- Closes the back of a stepper motor and carries the rear bearing. z = 0 is the case's rear end, z points backward; angles are from the lead exit.
- Case: 56 mm outside, recess 54.00 mm, 2.5 deep.
- Bearing 22 x 7 mm from z = 5, then shim and wave spring (21.8 mm across) up to z = 13. Shaft 6.34 mm.
- Three M2.5 case screws, radius 25, at 22.5, 157.5 and 247.5°, ending at z = 14.4.
- Rear cap: ring of 26.3 mm bore; two M2.5 screws, radius 23.5, at 90 and 270°, ending at z = 11.
- Grommet for an 8 mm opening at 0°, z = 6, already on the leads.
- M3 earth screw at 38°, z = 10.8.
- Key 2.4 mm wide, out to radius 26.2, at 112.5°, ending at z = 2.
- Wiring discs, 50 mm across with 29 mm bore, reach z = 8.4. The rear one, from z = 7.6, is cut back at 38° to radius 21.6, 10 mm wide. Their posts (radius 23, at 67.5, 202.5 and 292.5°) reach z = 9.8; the tie round the leads, at 0°, reaches z = 11.8.
- 46 N radial, 111 N axial.
- 20,000 a year.

Many features meet in one small cup, so it is die cast in A380, with fits, shoulder, shaft hole, threads and earth flat machined.

- Spigot (54.02 mm) and bearing seat (22.01 mm) are turned in one chucking, which keeps them on one axis. The outer ring can slide under the spring.
- The lead opening is a U-shaped notch, open toward the case. A closed hole could not pass over a grommet that is already on its leads.
- The floor is 2.5 mm thick. Bosses bring it to 5 mm at the screws, which gives the case screws about 3.6 mm of thread. A 3.4 mm funnel guides each long screw in.
- A 26 mm register, 2 mm high, centres the cap.
- A pad inside the wall gives the earth screw its thread. The flat above it is milled bare, for contact. A slit between this pad and the screw boss at 22.5° would be under 0.3 mm wide, and the blade of die steel that formed it would soon break. So the space between them is filled from the floor up to the boss's top, z = 10; nothing else needs that room.
- The hub is 27.5 mm at its end, a 2.7 mm wall round the seat, and passes through the discs' bore.

CAD program (build123d, mm):

```python
"""Rear bell. Die-cast cup with bearing hub, lead notch and earth point; z = 0 is the shoulder that meets the shell."""

import math
from functools import cache
from build123d import *

SHAFT_HOLE = 7
REAR_X = 83
RECESS_D = 54
SPIGOT_D, SPIGOT_L, BELL_BORE = RECESS_D + 0.02, 2.2, 51.6  # a light press, which centres the bells without play
HUB_D = 27.5
HUB_RELIEF = 0.9
SPIGOT_GAP = 4.8
KEY_W, KEY_R, KEY_REACH = 2.4, 26.2, 2  # each end form's key clocks a bell before its spigot enters
KEY_WAY_W, KEY_WAY_R, KEY_WAY_L = KEY_W + 0.1, KEY_R + 0.3, KEY_REACH + 0.6
DRAFT_OUT, DRAFT_IN, CAST_FILLET, STOCK = 1.2, 3, 0.8, 0.4
LEAD_IN = 0.3
REAR_D = 57.2
COVER_X = 98
REAR_L = COVER_X - REAR_X
REAR_FLOOR, BOSS_D, BOSS_H = 2.5, 6, 5
FUNNEL_D, FUNNEL_DEPTH = 3.4, 0.6  # leads each case screw into its thread
REGISTER_D, REGISTER_H = 26, 2  # centres the cover
NOTCH_W = 8
EARTH_ANGLE = 38
EARTH_X = 93.8
EARTH_FLAT_R, EARTH_FLAT_W = 27.9, 6
EARTH_PAD_R, EARTH_PAD_W, EARTH_PAD_H = 22.8, 6.5, 7.2
SLIT_FILL_R, SLIT_FILL_W = 22.7, 6  # joins the earth pad to the next screw boss; a slit there would be too thin for die steel
CASE_SCREW = (2.5, 95, 5, 2.1)
EARTH_SCREW = (3, 6, 5.6, 2.4)
CASE_R, CASE_ANGLES = 25, (22.5, 157.5, 247.5)
COVER_R, COVER_ANGLES = 23.5, (90, 270)
PEG_ANGLES = (112.5, 292.5)
REAR_KEY_ANGLE, FRONT_KEY_ANGLE = PEG_ANGLES
DISC_EXIT_R = 17.5
EXIT_X = 89
BEARING_D = 22
BEARING_W = 7
BEARING_SEAT_D = BEARING_D + 0.01
REAR_BEARING_X = 88
SHIM_T = 0.3
WAVE_BORE = 15.8
WAVE_H = 0.7
WAVE_X = REAR_BEARING_X + BEARING_W + SHIM_T
REAR_HUB_X = REAR_BEARING_X - 0.5


def rise(depth, angle):
    """How far a wall with that draft moves over that depth."""
    return depth * math.tan(math.radians(angle))


def around(r, angles, z=0):
    """Places on a circle, each with its x pointing outward."""
    return [Rot(0, 0, a) * Pos(r, 0, z) for a in angles]


def outline(corners, plane=Plane.XY):
    """A closed outline through corners (x, y) or (x, y, radius)."""
    with BuildSketch() as sketch:
        with BuildLine():
            Polyline(*[c[:2] for c in corners], close=True)
        make_face()
        for x, y, radius in (c for c in corners if len(c) == 3):
            fillet(sketch.vertices().sort_by_distance((x, y, 0))[0], radius)
    face = sketch.face()
    return plane * (face if face.normal_at().Z > 0 else -face)


def section(corners):
    """Half the section of a round piece, through corners (r, z) or (r, z, radius)."""
    return outline(corners, Plane.XZ)


FROM_BASE = (Align.CENTER, Align.CENTER, Align.MIN)
FROM_TOP = (Align.CENTER, Align.CENTER, Align.MAX)
TURNED_ROUND = Rot(180, 0, 0)


def boss(d, height):
    """A drafted boss that stands on z = 0, with a fillet at its root and a rounded top."""
    root = d / 2 + rise(height, 2 * DRAFT_IN)
    with BuildPart() as shape:
        revolve(section([(0, -1), (root + 1, -1), (root + 1, 0), (root, 0, CAST_FILLET), (d / 2, height, 0.5), (0, height)]), Axis.Z)
    return shape.part


def spigot_gaps(z, way, key_angle):
    """Tapered gaps in a spigot for the case screws and the end form's key, whose way runs on into the wall.
    z is the shoulder, and way the spigot's direction."""
    lean = rise(SPIGOT_L + 1, DRAFT_IN)
    with BuildPart() as gaps:
        for angle, half in [(a, SPIGOT_GAP / 2) for a in CASE_ANGLES] + [(key_angle, KEY_WAY_W / 2 + rise(KEY_WAY_L, DRAFT_IN))]:
            side = [(-half, z), (half, z), (half + lean, z + way * (SPIGOT_L + 1)), (-half - lean, z + way * (SPIGOT_L + 1))]
            extrude(Rot(0, 0, angle) * outline(side, Plane.YZ.offset(CASE_R - 1)), amount=5)
        with BuildSketch(Plane.XY.offset(z - way * KEY_WAY_L)):
            with Locations(*around(KEY_WAY_R, [key_angle])):
                Rectangle(2, KEY_WAY_W, align=(Align.MAX, Align.CENTER))
        extrude(amount=way * KEY_WAY_L, taper=-DRAFT_IN)
    return gaps.part


def lead_notch_outline(bottom):
    """The U-shaped notch for the grommet, seen from outside, from bottom up to its round end."""
    middle = EXIT_X - REAR_X
    wide = NOTCH_W / 2 + rise(middle - bottom, DRAFT_IN)
    top = middle + NOTCH_W / 2
    narrow = NOTCH_W / 2 - rise(NOTCH_W / 2, DRAFT_IN)
    return outline([(-wide, bottom), (wide, bottom), (narrow, top, NOTCH_W / 2 - 0.3), (-narrow, top, NOTCH_W / 2 - 0.3)], Plane.YZ.offset(DISC_EXIT_R))


@cache
def rear_bell_room():
    """The hollow between the rear bell's hub and its wall, less the screw bosses, the earth pad and the fill beside it."""
    floor, hub_top, boss_top = REAR_L - REAR_FLOOR, REAR_HUB_X - REAR_X, REAR_L - BOSS_H
    hub_root = HUB_D / 2 + rise(floor - hub_top, DRAFT_IN)
    wall_root = BELL_BORE / 2 - rise(floor + SPIGOT_L, DRAFT_IN - 0.5)
    with BuildPart() as room:
        revolve(section([(0, hub_top), (HUB_D / 2, hub_top, 0.5), (hub_root, floor, CAST_FILLET),
                         (wall_root, floor, CAST_FILLET), (BELL_BORE / 2, -SPIGOT_L), (0, -SPIGOT_L)]), Axis.Z)
        with Locations(*around(CASE_R, CASE_ANGLES, floor), *around(COVER_R, COVER_ANGLES, floor)):
            add(TURNED_ROUND * boss(BOSS_D, floor - boss_top), mode=Mode.SUBTRACT)
        with BuildSketch(Plane.XY.offset(REAR_L - EARTH_PAD_H)):
            with Locations(*around(EARTH_PAD_R + EARTH_PAD_W / 2, [EARTH_ANGLE])):
                RectangleRounded(EARTH_PAD_W, EARTH_PAD_W, 1)
        extrude(amount=EARTH_PAD_H, taper=-DRAFT_IN, mode=Mode.SUBTRACT)
        with BuildSketch(Plane.XY.offset(boss_top)):
            with Locations(*around(SLIT_FILL_R + SLIT_FILL_W / 2, [(EARTH_ANGLE + CASE_ANGLES[0]) / 2])):
                Rectangle(SLIT_FILL_W, SLIT_FILL_W)
        extrude(amount=BOSS_H, taper=-DRAFT_IN, mode=Mode.SUBTRACT)
        with Locations(*around(CASE_R, CASE_ANGLES, boss_top)):
            Cone(FUNNEL_D / 2 + rise(boss_top + SPIGOT_L, DRAFT_IN), FUNNEL_D / 2, boss_top + SPIGOT_L, align=FROM_TOP)
            Cone(FUNNEL_D / 2, FUNNEL_D / 2 - FUNNEL_DEPTH, FUNNEL_DEPTH, align=FROM_BASE)
    return room.part


@cache
def rear_bell_casting():
    """As it leaves the die: stock on spigot, shoulder, bearing seat and shaft hole."""
    hub_top, seat_floor, nose = REAR_HUB_X - REAR_X, WAVE_X + WAVE_H - REAR_X, REAR_L + REGISTER_H
    seat_r, relief_z = BEARING_D / 2 - STOCK, seat_floor + HUB_RELIEF
    with BuildPart() as bell:
        revolve(section([(0, -SPIGOT_L), (SPIGOT_D / 2 + STOCK, -SPIGOT_L), (SPIGOT_D / 2 + STOCK + 0.1, -STOCK), (REAR_D / 2 - 0.1, -STOCK),
                         (REAR_D / 2, 0), (REAR_D / 2 - rise(REAR_L, DRAFT_OUT), REAR_L, 0.3), (REGISTER_D / 2, REAR_L, 0.4),
                         (REGISTER_D / 2 - rise(REGISTER_H, DRAFT_IN), nose, 0.5), (0, nose)]), Axis.Z)
        add(rear_bell_room(), mode=Mode.SUBTRACT)
        add(spigot_gaps(0, -1, REAR_KEY_ANGLE), mode=Mode.SUBTRACT)
        extrude(lead_notch_outline(-SPIGOT_L), amount=REAR_D / 2, mode=Mode.SUBTRACT)
        # cored bearing seat and shaft hole
        revolve(section([(0, hub_top), (seat_r, hub_top), (seat_r - 0.4, seat_floor - STOCK, 0.4),
                         (WAVE_BORE / 2 - 0.5, seat_floor - STOCK), (WAVE_BORE / 2 - 0.7, relief_z, 0.4),
                         (SHAFT_HOLE / 2 - STOCK, relief_z), (SHAFT_HOLE / 2 - STOCK - 0.3, nose), (0, nose)]), Axis.Z, mode=Mode.SUBTRACT)
    return bell.part


hub_top, seat_floor, far, seat_r = REAR_HUB_X - REAR_X, WAVE_X + WAVE_H - REAR_X, REAR_D, BEARING_SEAT_D / 2
with BuildPart() as bell:
    add(rear_bell_casting())
    # turned: shoulder and spigot, bearing seat and shaft hole
    revolve(section([(far, 0), (SPIGOT_D / 2, 0), (SPIGOT_D / 2, LEAD_IN - SPIGOT_L), (SPIGOT_D / 2 - LEAD_IN, -SPIGOT_L), (far, -SPIGOT_L)]),
            Axis.Z, mode=Mode.SUBTRACT)
    revolve(section([(0, seat_floor), (seat_r, seat_floor), (seat_r, hub_top + LEAD_IN), (seat_r + LEAD_IN, hub_top), (0, hub_top)]),
            Axis.Z, mode=Mode.SUBTRACT)
    Hole(SHAFT_HOLE / 2)
    # tapped M2.5 for the case and cover screws
    with Locations(*around(CASE_R, CASE_ANGLES, REAR_L), *around(COVER_R, COVER_ANGLES, REAR_L)):
        Hole(CASE_SCREW[0] / 2, depth=BOSS_H)
    # bare flat and tapped hole M3 for the earth terminal
    with Locations(Rot(0, 0, EARTH_ANGLE) * Pos(EARTH_FLAT_R, 0, EARTH_X - REAR_X) * Rot(0, 90, 0)):
        Box(EARTH_FLAT_W, REAR_D / 2, 2, align=FROM_BASE, mode=Mode.SUBTRACT)
        Hole(EARTH_SCREW[0] / 2, depth=EARTH_SCREW[1])

result = bell.part
```
